- One of two webs that carry the outer wing of a 3 m UAV and hand its bending over to a central tube.
- Datum: x out from the centreline, y aft from the leading edge at the wing's root, z from the chord plane.
- Tube sleeve: 32 in diameter, axis at y = 98, z = 6, ending at x = 600. A block bonds it to both webs from x = 520 outwards.
- From x = 470 to 520 the web passes a boom fitting, which leaves 26 of height centred on z = 6.
- Space fore and aft: y = 60 to 82.
- Skins' inner faces: z = 25 and -14.5 at x = 550; 12 and -7.3 at x = 1,397.
- Six ribs, 3 thick, drop on from above at x = 602, 720, 840, 1,020, 1,210 and 1,396.
- At 4 g each web carries 36 N·m at x = 600.
- 40 a year.

This is a long, tapering beam in bending, so the fibres should run along it. A spruce board with its grain along the span does that for little money and mass, and the laser cuts taper and notches together.

The web fills the height between the skins, about 38 mm at x = 600, and is 6 mm thick. Each rib needs a notch, cut 6 mm deep from the top so that rib and web interlock. The first notch is the worst place: 36,000 / (6 × 31.9² / 6) = 35 MPa, about half of what clear spruce bears. Further out the moment falls faster than the height.

Towards the root the web narrows over 30 mm into a tongue 26 mm tall, which runs through the boom fitting to x = 470. It can be slimmer there because the block has already passed part of the bending to the tube.

The model, in FreeCAD:

```python
"""Front spar web, drawn flat: x as in the wing, y up from the chord plane, z forward from the web's middle, which stands at y = 77 in the wing."""

import math

import FreeCAD as App
import Part
from FreeCAD import Vector

BOND = 0.15  # glue line
TAB_PLAY = 0.2
PANEL_END = 1410
KINK = 520
ROOT_CHORD, TIP_CHORD, TIP_LEAD = 330, 170, 45
THICKNESS, CAMBER = 0.13, 0.02
SKIN, TRAILING_EDGE = 0.8, 1.2
FLAP = 55
FLAP_T = 12
HINGE_Z = 3
RIB_T = 3
WEB_T = 6
RIB_BRIDGE = 6
JOINER_Z = 6
SLEEVE_LENGTH = 600.3
WEB_Y = (77, 119)
TONGUE = 26
TONGUE_RUN = 30
BAY_X = 780
BOOM_X = 495
BOOM_BOX = 44  # width of the boom fitting, between a rib on each side
CENTRE_RIBS = (BOOM_X - (BOOM_BOX + RIB_T) / 2, BOOM_X + (BOOM_BOX + RIB_T) / 2)
OUTER_RIBS = (SLEEVE_LENGTH + RIB_T / 2, BAY_X - 60, BAY_X + 60, 1020, 1210, PANEL_END - 14)


def plate(face, thickness):
    """A flat piece, centred on its own XY plane."""
    return face.translated(Vector(0, 0, -thickness / 2)).extrude(Vector(0, 0, thickness))


def naca_half(u):
    """Half the thickness of a four-digit section of unit chord and unit thickness."""
    return 5 * (0.2969 * u**0.5 - 0.126 * u - 0.3516 * u**2 + 0.2843 * u**3 - 0.1015 * u**4)


def naca(u, side):
    mean = CAMBER * (1 - ((u - 0.4) / (0.4 if u < 0.4 else 0.6)) ** 2)
    return mean + side * THICKNESS * naca_half(u)


def foil(t, lead, chord, side):
    """The section from its leading edge (t = 0) to the hinge line (1), where it meets the flap strip."""
    run = 1 - math.cos(math.pi * t / 2)
    fixed = chord - FLAP
    blend = HINGE_Z + side * FLAP_T / 2 - chord * naca(fixed / chord, side)
    return Vector(lead + fixed * run, chord * naca(fixed * run / chord, side) + blend * run**3, 0)


def under(curve, t, side, inset):
    """The point inset under a section's upper or lower curve."""
    along = (curve(t + 1e-4) - curve(max(t - 1e-4, 0))).normalize() if t else Vector(0, side, 0)
    return curve(t) + Vector(along.y, -along.x, 0) * (side * inset)


def taper(x):
    return max(x - KINK, 0) / (PANEL_END - KINK)


def wing_point(x, t, side, inset=0.0):
    share = taper(x)
    return under(lambda t: foil(t, 0, ROOT_CHORD, side) * (1 - share) + foil(t, TIP_LEAD, TIP_CHORD, side) * share, t, side, inset)


def hinge_y(x):
    return wing_point(x, 1, 1).x


def wing_z(x, y, side, inset=0.0):
    """The height of the upper or lower surface."""
    if y > hinge_y(x):
        start = wing_point(x, 1, side).y
        return start + (side * TRAILING_EDGE - start) * (y - hinge_y(x)) / FLAP - side * inset
    low, high = 0, 1
    for _ in range(24):
        t = (low + high) / 2
        low, high = (t, high) if wing_point(x, t, side, inset).x < y else (low, t)
    return wing_point(x, t, side, inset).y


def web_edge(x, y, side, thickness=WEB_T, inset=SKIN + BOND):
    return side * min(side * wing_z(x, y + d * thickness / 2, side, inset) for d in (-1, 1))


BOOM_BAY = (CENTRE_RIBS[0] - RIB_T / 2, CENTRE_RIBS[1] + RIB_T / 2)


def web_outline(y, start, end, thickness):
    """The corners of an upright web that reaches both skins: out along the lower one, and back along the upper."""
    stations = [start + (end - start) * k / 8 for k in range(9)]
    return [Vector(x, web_edge(x, y, side, thickness), 0) for side in (-1, 1) for x in stations[::-side]]


y = WEB_Y[0]

low, high = ([Vector(x, JOINER_Z + side * TONGUE / 2, 0) for x in (BOOM_BAY[0], BOOM_BAY[1] + 1)] for side in (-1, 1))
corners = low + web_outline(y, BOOM_BAY[1] + TONGUE_RUN, OUTER_RIBS[-1] + RIB_T / 2, WEB_T) + high[::-1]
face = Part.Face(Part.makePolygon(corners + corners[:1]))

slot = RIB_T + TAB_PLAY
slots = [
    Part.makeBox(slot, 20, WEB_T, Vector(x - slot / 2, web_edge(x, y, 1) - RIB_BRIDGE, -WEB_T / 2))
    for x in OUTER_RIBS
]

result = plate(face, WEB_T).cut(slots)
Part.show(result)
```
